Sewer pipes of 1000 to 2000 mm, wet and slimy: that is where this tyre must grip.

It goes on an aluminium hub. From the wheel's inner face outward, the hub has a 132 mm rim 3 mm thick, tapers to 84 mm diameter at 20 mm, and stays at 84 mm up to its outer face at 47 mm. The inner face stands 268 mm from the pipe's middle plane, so the wall under the tyre slopes by about 17° in the largest pipe and 36° in the smallest. The axle must stand 100 to 103 mm above flat ground.

One wheel may carry 235 N and 31 N m. Rental crews drive over broken pipe and don't check pressures. We need 480 a year.

Nobody checks pressures, so the tyre is solid: natural rubber moulded and bonded onto the hub. The hub's taper and rim give the bond area and a side stop.

The outside is 203 mm, which puts the axle at 101.5 mm. The tread runs almost straight for 29 mm, down to 201 mm diameter. Then a shoulder of about 43° falls to 167 mm at the outer face. It is steeper than the wall in the smallest pipe, so the tread's outer edge carries the load in the whole range and the sidewall stays clear.

Twenty-four grooves form the lugs. They widen outward by 27° in all, so mud can leave and the mould's blades can draw. Each groove is 16.5 mm deep at the inner face and deeper toward the shoulder, where the wheel bites. At the thinnest place, from the edge of the hub's rim square to the sloping floor of a groove, 15.7 mm of rubber remains.

The part in build123d (millimetres):

```python
"""Tyre."""

import math
from build123d import *

WHEEL_D = 203
TYRE_W = 47
TREAD_W, TREAD_END_D, SIDEWALL_D = 29, 201, 167
LUGS, GROOVE_ANGLE = 24, 27
GROOVE_INNER, GROOVE_OUTER = (85, 4.8), (62, 1.4)  # radius and width of a groove's floor, at each face
HUB_FACE_D, HUB_RIM_D, HUB_RIM = 84, 132, 3
HUB_WAIST, HUB_BLEND = 20, 6  # under the rubber
HUB_OUTSIDE = [(HUB_RIM_D / 2, 0), (HUB_RIM_D / 2, HUB_RIM), (HUB_FACE_D / 2, HUB_WAIST, -HUB_BLEND), (HUB_FACE_D / 2, TYRE_W)]


def outline(points, plane=Plane.XY):
    """A closed outline. A third number at a corner is its chamfer or, if negative, its radius."""
    with BuildSketch(plane) as sketch:
        with BuildLine():
            Polyline(*[p[:2] for p in points], close=True)
        make_face()
        for u, v, size in (p for p in points if len(p) == 3):
            corner = sketch.vertices().sort_by_distance((u, v, 0))[0]
            chamfer(corner, size) if size > 0 else fillet(corner, -size)
    return sketch.sketch


def section(points):
    """Half the section of a turned piece, from (radius, z)."""
    return outline(points, Plane.XZ)


def groove_section(floor, z):
    (r, w), top = floor, WHEEL_D / 2 + 5
    flare = w / 2 + (top - r) * math.tan(math.radians(GROOVE_ANGLE / 2))
    return outline([(r, -w / 2), (top, -flare), (top, flare), (r, w / 2)], Plane.XY.offset(z))


with BuildPart() as groove:
    loft([groove_section(GROOVE_INNER, 0), groove_section(GROOVE_OUTER, TYRE_W)], ruled=True)
with BuildPart() as tyre:
    revolve(section([*HUB_OUTSIDE, (SIDEWALL_D / 2, TYRE_W), (TREAD_END_D / 2, TREAD_W), (WHEEL_D / 2, 0)]), Axis.Z)
    with PolarLocations(0, LUGS):
        add(groove.part, mode=Mode.SUBTRACT)

result = tyre.part
```
